The tailplane steadies a slow 18 g toy bird in pitch. Its owner, a child of eight or more, also trims the bird with it, by hand and without tools.

Datum: a point on the centre line of its upper face; v runs aft along the face, in mm.

- Fin: 2 thick, upright. Its tab passes through from v -8.9 to 27.9 and is glued.
- Wings: end at v -19.
- Rudder: 2 thick. Its hinge crosses the face at v 55, with a coil 7.4 across on it. The rudder reaches 18 behind the hinge and swings 25° to each side.
- It must keep the trim it is given, and be as light as possible.
- Yearly need: 200,000.

Faced polystyrene foam sheet of 1.5 mm is light and stiff enough for so slow a bird, and one stroke of a rule die cuts the whole outline.

The plan is narrow in front and spreads into two lobes, about 112 mm across and 93 mm long. A slot of 2.1 x 37 mm takes the fin's tab with room for glue. Between the lobes a V-shaped notch opens from v 35 to the trailing edge. It is about 8 mm wide to each side at the hinge, which clears the coil. At the rudder's rear edge it is over 13 mm wide to each side, and the rudder swings out about 9 mm.

Each lobe has a trim tab behind v 62.5. A cut of 0.15 mm at 43 mm from the centre frees its outer end; the notch frees the inner one. A V score 0.3 mm deep marks the root, so the tab bends there in a straight line and 1.2 mm of sheet still holds it.

CAD program (CadQuery, mm):

```python
"""Tailplane."""

from math import radians, tan
import cadquery as cq

GLUE = 0.05
PLAY = 0.1  # to each side of the fin, at the front end of the notch
TAIL_T = 1.5
TAIL_NOSE = (5, -15.5)  # across, along the slope
TAIL_EDGE = [(15, -7), (24, 6), (33, 19.5), (42, 35), (49, 48.5), (54, 60), (55.8, 68), (54, 73.5), (49, 76.6), (43, 77.5), (32, 76.4), (23, 74.7), (14, 72.8)]
TAIL_NOTCH_V, TAIL_SLOT_V, TAIL_END_V = 35, (-9, 28), max(v for _, v in TAIL_EDGE) + 1
TAB_X, TAB_V, TAB_CUT = 43, 62.5, 0.15  # each trim tab is freed by a knife cut from the trailing edge
CREASE_DEPTH, CREASE_ANGLE = 0.3, 60  # and bends on a crease along its root, which is scored, as the die takes no creasing rule
FIN_T = 2


def tailplane_outline():
    return (
        cq.Workplane("XY")
        .moveTo(0, TAIL_NOSE[1])
        .lineTo(*TAIL_NOSE)
        .spline(TAIL_EDGE, includeCurrent=True)
        .lineTo(FIN_T / 2 + PLAY, TAIL_NOTCH_V)
        .lineTo(0, TAIL_NOTCH_V)
        .mirrorY()
    )


half = CREASE_DEPTH * tan(radians(CREASE_ANGLE / 2))
crease = (
    cq.Workplane("YZ")
    .polyline([(TAB_V - half, 0), (TAB_V, -CREASE_DEPTH), (TAB_V + half, 0)])
    .close()
    .extrude(TAB_X, both=True)
)
tab_v_mid = (TAB_V + TAIL_END_V) / 2

result = (
    tailplane_outline()
    .extrude(-TAIL_T)
    .pushPoints([(0, sum(TAIL_SLOT_V) / 2)])
    .rect(FIN_T + 2 * GLUE, TAIL_SLOT_V[1] - TAIL_SLOT_V[0])
    .cutBlind(-TAIL_T)
    .pushPoints([(TAB_X, tab_v_mid), (-TAB_X, tab_v_mid)])
    .rect(TAB_CUT, TAIL_END_V - TAB_V)
    .cutBlind(-TAIL_T)
    .cut(crease)
)
```
